Eight hundred of these are needed a year, two for each linear actuator, to keep a belt pulley centred between the arms of its fork. The arms are 42 mm apart, and the outer faces of the pulley's two bearings are 37 mm apart; one part goes on each side, on a fixed axle of 15 mm, between the bearing's inner ring and the arm. The inner ring's face ends at 21.4 mm diameter, and beyond it are the seal and the turning outer ring; the arm has a slot for the axle, 15.2 mm high and 25.2 mm long. The part stands still and takes only the belt's sideways push, in a dry, covered place, and must drop in without force.

This is a plain ring, and its three sizes each answer to a neighbour.

- **Length, 2.35 mm.** Two rings and the bearings make 41.7 mm, so 0.3 mm is left in the fork. The rings go in by hand, and the bearings are not squeezed sideways.
- **Outside, 20 mm.** It bears on the inner ring only, 0.7 mm inside that ring's edge, so it can't rub on the seal. It also has to bridge the arm's slot: 2.4 mm of it rests on the arm above the slot and as much below. A ring of 15.2 mm or less would slip into the slot.
- **Bore, 15.1 mm.** It slides onto the axle.

The sideways push is small, so strength decides nothing. I take free-cutting steel, which turns quickly with short chips, face each ring to length, and blacken it against rust.

CAD program (build123d, mm):

```python
"""Idler spacer."""

from build123d import *

TUNNEL_WIDTH = 42
MAIN_BELT_WIDTH = 30
SHORT_BELT_WIDTH = 25
BELT_PLAY = 1
FLANGE_THICK = 1.5
STAKE_LENGTH = 1
MAIN_HALF, SMALL_HALF = (w / 2 + BELT_PLAY + FLANGE_THICK + STAKE_LENGTH for w in (MAIN_BELT_WIDTH, SHORT_BELT_WIDTH))
END_FLOAT = 0.3
IDLER_BEARING = dict(bore=15, outside=35, width=11, split=21.4, seal=30.4, corner=0.6)
IDLER_SPACER_D = 20
CUT = Mode.SUBTRACT
inside = IDLER_BEARING["bore"] + 0.1
outside = IDLER_SPACER_D
length = (TUNNEL_WIDTH - END_FLOAT) / 2 - MAIN_HALF

with BuildPart() as piece:
    with BuildSketch():
        Circle(outside / 2)
        Circle(inside / 2, mode=CUT)
    extrude(amount=length)

result = piece.part
```
